- Job: joins a motor's laminated core to its fixed axle, and holds a sensor bracket at its rear end.
- Datum: z = 0 at the core's middle, angles about the axle.
- Axle: seat 18.04 from z = -9 to 17, with a 20 mm collar at z = 17; key 6 wide and 16 long, centred at z = 3, at 90 degrees, its top 11.5 from the axis.
- Core: 30 bore, z = -15 to 15, with a tab at 270 degrees, 3.9 wide, reaching in to radius 13.7. Its rear end must be located, and the whole core is bonded on this piece. An insulator ring of 34.4 bore lies on that end.
- Bracket: seats at z = -17. M2.5 screws at radius 12.3, 327 and 353 degrees, reach 4.5 deep; 1.9 pegs, 1.5 long, at the same radius, 308 and 12 degrees.
- Wires leave the axle at 90 degrees from a window 8 wide, z = -20.5 to -10.5.
- Torque 9 N m; the core's heat must reach the axle.
- 10,000 a year.

Heat has to cross this piece, and its shape is mostly round, so I turn it from 6061-T6 bar. The 18.00 bore is 0.04 tight on the axle's seat. The outside is 29.94, so the sheets slide on, and a 34 mm flange at the rear gives them a face to stack against while staying inside the insulator ring. The bond fills the 0.03 mm left a side, holds the core against the flange and carries its heat across.

A broached keyway takes the torque: 9 N m at the key is about 0.9 kN on 25 mm2, or 36 MPa. A milled slot, 4 wide and reaching in to radius 13.5, takes the core's tab with 0.05 mm of play a side.

At the rear a notch 16 wide and 6 deep opens over the axle's window, so the wires can turn outward. The bracket's screws get M2.5 threads 5.5 deep, in holes drilled to 7. Its pegs get 2.05 holes, 2.5 deep, so the pegs never bottom before the bracket seats.

CAD program (build123d, mm):

```python
"""Carrier."""

import functools
import math
from build123d import *

LEAD = 0.5
TEETH = 18
STATOR_BORE_R = 15
STACK_HALF = 15
TOOTH_PITCH = 360 / TEETH
TOOTH_START = TOOTH_PITCH / 2
TAB_ANGLE = 270
FIRST_COIL, GROUP_ANGLE = 170, 3 * TOOTH_PITCH  # three coils side by side belong to one phase
HALL_ANGLE = FIRST_COIL - TOOTH_START + 3 * GROUP_ANGLE
CARRIER_HALF, CARRIER_FLANGE_R, CARRIER_BORE_R = 17, 17, 9
CARRIER_R = STATOR_BORE_R - 0.03
CARRIER_SLOT_W, CARRIER_SLOT_R = 4, 13.5
NOTCH_W, NOTCH_Z = 16, -11  # lets the wires out of the axle's window
KEY_W = 6
KEYWAY_TO = 11.8
FOOT_SCREW_D = 2.5
FOOT_SCREW_PITCH = 0.45
FOOT_SCREW_AT = 12.3
FOOT_SCREW_ANGLE = 13
FOOT_THREAD_DEPTH, FOOT_DRILL_DEPTH, FOOT_PEG_HOLE_D, FOOT_PEG_HOLE_DEPTH = 5.5, 7, 2.05, 2.5
FOOT_PEG_ANGLE = 32
HUB_LEAD = 0.3
DRILL_POINT = 0.3  # height of a 118 degree point, in diameters


def polar(r, angle):
    return r * math.cos(math.radians(angle)), r * math.sin(math.radians(angle))


def section(points, fillets=()):
    """A profile (r, z) for a revolve; fillets are (corner, radius)."""
    with BuildSketch(Plane.XZ) as profile:
        Polygon(*points, align=None)
        for corner, radius in fillets:
            fillet(profile.vertices().sort_by_distance((*corner, 0))[0], radius)
    return profile.sketch


def turned(points, fillets=()):
    profile = section(points, fillets)
    with BuildPart() as body:
        revolve(profile, Axis.Z)
    return body.part


def blind_hole(d, depth, thread_d=None, thread_depth=0):
    """A drilled hole from z = 0 downward, with its point, and its thread at the major diameter."""
    mouth = [(thread_d / 2, 0), (thread_d / 2, -thread_depth), (d / 2, -thread_depth)] if thread_d else [(d / 2, 0)]
    return turned([(0, 0), *mouth, (d / 2, -depth), (0, -depth - DRILL_POINT * d)])


FLIP = Rot(180, 0, 0)
BRACKET_SEAT = Rot(Z=HALL_ANGLE) * FLIP * Pos(Z=CARRIER_HALF)  # on the carrier's rear end; its z points away from the stack
FOOT_SCREWS = [polar(FOOT_SCREW_AT, side * FOOT_SCREW_ANGLE) for side in (-1, 1)]
FOOT_PEGS = [polar(FOOT_SCREW_AT, side * FOOT_PEG_ANGLE) for side in (-1, 1)]


@functools.cache
def make_carrier():
    """The stator's hub: the stack lies against its flange, and its rear end carries the sensor bracket."""
    profile = section([(CARRIER_BORE_R, -CARRIER_HALF), (CARRIER_FLANGE_R - HUB_LEAD, -CARRIER_HALF), (CARRIER_FLANGE_R, HUB_LEAD - CARRIER_HALF),
                       (CARRIER_FLANGE_R, -STACK_HALF), (CARRIER_R, -STACK_HALF), (CARRIER_R, CARRIER_HALF - LEAD), (CARRIER_R - LEAD, CARRIER_HALF),
                       (CARRIER_BORE_R + LEAD, CARRIER_HALF), (CARRIER_BORE_R, CARRIER_HALF - LEAD)])
    tapped = blind_hole(FOOT_SCREW_D - FOOT_SCREW_PITCH, FOOT_DRILL_DEPTH, FOOT_SCREW_D, FOOT_THREAD_DEPTH)
    peg_hole = blind_hole(FOOT_PEG_HOLE_D, FOOT_PEG_HOLE_DEPTH)
    with BuildPart() as carrier:
        revolve(profile, Axis.Z)
        with BuildSketch():
            Rectangle(KEY_W, KEYWAY_TO, align=(Align.CENTER, Align.MIN))
            with PolarLocations(CARRIER_SLOT_R, 1, TAB_ANGLE):
                Rectangle(CARRIER_FLANGE_R, CARRIER_SLOT_W, align=(Align.MIN, Align.CENTER))
        extrude(amount=CARRIER_HALF, both=True, mode=Mode.SUBTRACT)
        with Locations((0, 0, NOTCH_Z)):
            Box(NOTCH_W, 2 * CARRIER_FLANGE_R, CARRIER_HALF, align=(Align.CENTER, Align.MIN, Align.MAX), mode=Mode.SUBTRACT)
        with Locations(BRACKET_SEAT):
            with Locations(*FOOT_SCREWS):
                add(tapped, mode=Mode.SUBTRACT)
            with Locations(*FOOT_PEGS):
                add(peg_hole, mode=Mode.SUBTRACT)
    return carrier.part


result = make_carrier()
```
